The left elevon steers a tailless drone in pitch and roll. It hangs on the wing's rear edge and continues its section.

- Opening in the wing: 453 mm along the span, with streamwise ends. The hinge line sweeps back 10°. It lies in the top surface at the inner end and sinks to about 0.9 mm below it at the outer end.
- The wing is about 13 mm thick at the hinge and 3 mm at its trailing edge, 60 mm behind.
- Travel ±20°.
- Along the hinge from the inner end: hinge leaves, 20 wide and 14 long, at 28, 235, 341 and 441 mm; the control horn's leaf, 32 wide and 17 long, at 104 mm.
- Under the horn sits a clamping plate, 31 x 9 mm, with two bosses 22 mm apart, 12 mm behind the hinge.
- A stiffening tube, 5 mm in diameter and 400 mm long, starts at 30 mm, 23 mm behind the hinge and 7 mm below it.
- Air moment: 0.19 N m at 25 m/s.
- Keep it light. 2,000 a year.

Weight at the trailing edge hurts a tailless aircraft, and the tube already carries the twist, so the elevon itself can be moulded bead foam.

It fills the opening with 2 mm of gap at each end, which leaves about 449 mm. At the top the front face starts about 0.9 mm behind the hinge line at the inner end and about 0.5 mm at the outer end, and it slopes back 25° below. That opens a V underneath, so the elevon can swing 20° down without touching the wing.

The upper face has shallow beds for the four hinge leaves and the horn. They deepen outward as the hinge line sinks: 0.1 mm at most under the innermost leaf, 0.1 to 0.3 mm under the horn and about 0.9 mm under the outermost leaf. So only the outermost leaf, 0.9 mm thick, lies flush. The innermost lies practically on the surface, and the horn's leaf, 1.9 mm thick, stands about 1.7 mm proud. Below the horn a pocket takes the clamping plate, with two tapered holes for its bosses: the horn then clamps through the foam instead of pulling on its surface. The tube's bed is 5.1 mm wide and opens downward, so the tube is pressed in from below and glued along its whole length.

A shallow groove, 295 mm long, runs along the top.

The part in CadQuery (millimetres):

```python
"""Left elevon, where it sits in the aircraft: x along the span from the centreline, y aft from the nose, z up from the wing's chord plane.

HINGE is the frame of the hinge line, with its origin at the inner end of the opening.
"""

import math
import cadquery as cq

DRAFT = 3
GLUE = 0.05  # bond line
EDGE = 1.5  # half of the trailing edge
CHORDS = [1 - math.cos(math.pi * k / 24) for k in range(13)]
WING_TOP = (0, 0.21, 0.44, 0.65, 0.83, 0.96, 1, 0.9, 0.69, 0.47, 0.29, 0.13, 0)
WING_BOTTOM = (0, 0.27, 0.5, 0.68, 0.81, 0.9, 0.96, 1, 1, 0.95, 0.77, 0.45, 0)
ROOT = 225
WING_ROWS = [
    (ROOT, 187, 604, 27, 16, 0, 0, 0),
    (418, 286, 624, 22, 12.5, 0, -2, 0),
    (975, 500, 722, 15, 6.5, -4, -3, 0)]
ELEVON_FROM = 445
ELEVON_TO = 898
ELEVON_GAP = 2
ELEVON_BEVEL = 25
HINGE_Y, HINGE_Z, HINGE_SWEEP, HINGE_FALL, HINGE_PITCH = 569, 3.7, 10, 0.25, -5
HINGES_AT = (28, 235, 341, 441)
HINGE_W = 20
HINGE_LEAF = 14
HINGE_KNUCKLE = 3
HORN_AT = 104
HORN_W = 32
HORN_LEAF = 17
HORN_KNUCKLE = 4.4
HORN_SCREW_X, HORN_SCREW_Y = 11, 12
BACKPLATE_W = 9
BACKPLATE_T = 1.5
BACKPLATE_DEEP = 10
BOSS_D = 5.2
TORQUE_D = 5
TORQUE_L = 400
TORQUE_AT = (30, 23, -7)
SEAM_AT, SEAM_L, SEAM_W = (130, 21, -1.8), 295, 0.6
sin, cos, tan = (lambda a, f=f: f(math.radians(a)) for f in (math.sin, math.cos, math.tan))


def pos(x, y, z):
    return cq.Location(cq.Vector(x, y, z))


def turn(axis, angle):
    return cq.Location(cq.Vector(0, 0, 0), cq.Vector(*axis), angle)


HINGE = pos(ELEVON_FROM, HINGE_Y, HINGE_Z) * turn((0, 0, 1), HINGE_SWEEP) * turn((0, 1, 0), HINGE_FALL)
LEAVES = [HINGE * pos(u, 0, 0) * turn((1, 0, 0), HINGE_PITCH) for u in HINGES_AT]
HORN = HINGE * pos(HORN_AT, 0, 0) * turn((1, 0, 0), HINGE_PITCH)
TORQUE = HINGE * pos(*TORQUE_AT)


def pocket(x0, x1, y0, y1, floor, depth, draft=DRAFT, grow=0.0):
    """The cutter of a moulded pocket: it opens upward from its floor, or downward if the depth is negative."""
    rims = []
    for h in (0, abs(depth)):
        g, z = grow + h * tan(draft), floor + math.copysign(h, depth)
        rims.append([
            cq.Vector(x1 + g, y0 - g, z), cq.Vector(x1 + g, y1 + g, z),
            cq.Vector(x0 - g, y1 + g, z), cq.Vector(x0 - g, y0 - g, z)])
    a, b = rims
    walls = [[a[k - 1], a[k], b[k], b[k - 1]] for k in range(4)]
    faces = [cq.Face.makeFromWires(cq.Wire.makePolygon(points, close=True)) for points in [*rims, *walls]]
    return cq.Solid.makeSolid(cq.Shell.makeShell(faces))


def bed(d, length, place):
    """The cutter of a tube's bed along x, which opens downward."""
    r = d / 2 + GLUE
    tube = cq.Solid.makeCylinder(r, length + 0.4).moved(pos(-0.2, 0, 0) * turn((0, 1, 0), 90))
    return tube.fuse(pocket(-0.2, length + 0.2, -r, r, 0, -r - 3)).clean().moved(place)


def wing_points(x, nose, tail, crown, keel, nose_z, tail_z, arch):
    """A section's points, from the trailing edge over the top, round the nose and back underneath."""
    def side(heights, way):
        points = []
        for s, h in zip(CHORDS, heights):
            mean = nose_z + s * (tail_z - nose_z) + 4 * arch * s * (1 - s)
            points.append(cq.Vector(x, nose + s * (tail - nose), mean + way * (h + EDGE * s)))
        return points
    return side([crown * f for f in WING_TOP], 1)[::-1] + side([keel * f for f in WING_BOTTOM], -1)[1:]


def foil(points):
    """The section through these points."""
    return cq.Wire.assembleEdges([
        cq.Edge.makeSpline(points, parameters=[float(k) for k in range(len(points))]),
        cq.Edge.makeLine(points[-1], points[0])])


def panel():
    return cq.Solid.makeLoft([foil(wing_points(*r)) for r in WING_ROWS], True)


def elevon_room():
    """The elevon's room: between two streamwise ends, and behind a face along the hinge."""
    def level(z):
        inset = ELEVON_GAP + (1 - z) * tan(DRAFT)
        nose = 0.4 + (1 - z) * tan(ELEVON_BEVEL)
        outer, inner = ELEVON_TO - inset, ELEVON_FROM + inset
        points = []
        for x, y in [(outer, nose), (outer, 110), (inner, 110), (inner, nose)]:
            u = (x - ELEVON_FROM + y * sin(HINGE_SWEEP)) / cos(HINGE_SWEEP)
            points.append(cq.Vector(*(HINGE * pos(u, y, z)).toTuple()[0]))
        return cq.Wire.makePolygon(points, close=True)
    return cq.Solid.makeLoft([level(8), level(-22)], True)


def hinge_recesses():
    """Shallow beds for the leaves and knuckles, across the hinge line."""
    cutters = []
    for place, half, leaf, knuckle in [(p, HINGE_W / 2, HINGE_LEAF, HINGE_KNUCKLE) for p in LEAVES] + [(HORN, HORN_W / 2, HORN_LEAF, HORN_KNUCKLE)]:
        cutters.append(pocket(-half, half, -leaf, leaf, 0, 4, 8, 0.2).moved(place))
        cutters.append(pocket(-half - 0.6, half + 0.6, -knuckle / 2 - 0.2, knuckle / 2 + 0.2, -knuckle / 2 - 0.4, 7, 8).moved(place))
    return cutters


def backplate_hollows():
    """Room for a back plate and its bosses, behind the hinge."""
    place, floor = HORN * pos(0, HORN_SCREW_Y, 0), BACKPLATE_T - BACKPLATE_DEEP
    length = 0.5 - floor + 0.5
    boss = cq.Solid.makeCone(BOSS_D / 2, BOSS_D / 2 + length * tan(7), length)
    bosses = [boss.moved(place * pos(x, 0, 0.5) * turn((1, 0, 0), 180)) for x in (HORN_SCREW_X, -HORN_SCREW_X)]
    return bosses + [pocket(-HORN_W / 2, HORN_W / 2, -HORN_SCREW_Y, BACKPLATE_W / 2, floor, -9, 8, 0.2).moved(place)]


def elevon_recesses():
    """In its upper face: the hinges' beds and a shallow seam."""
    seam = pocket(0, SEAM_L, -SEAM_W / 2, SEAM_W / 2, 0, 2, 20)
    return [*hinge_recesses(), seam.moved(HINGE * pos(*SEAM_AT))]


def make_left_elevon():
    elevon = cq.Workplane(obj=panel()).intersect(cq.Workplane(obj=elevon_room()))
    for cutter in [*elevon_recesses(), *backplate_hollows(), bed(TORQUE_D, TORQUE_L, TORQUE)]:
        elevon = elevon.cut(cq.Workplane(obj=cutter))
    return elevon


result = make_left_elevon()
```
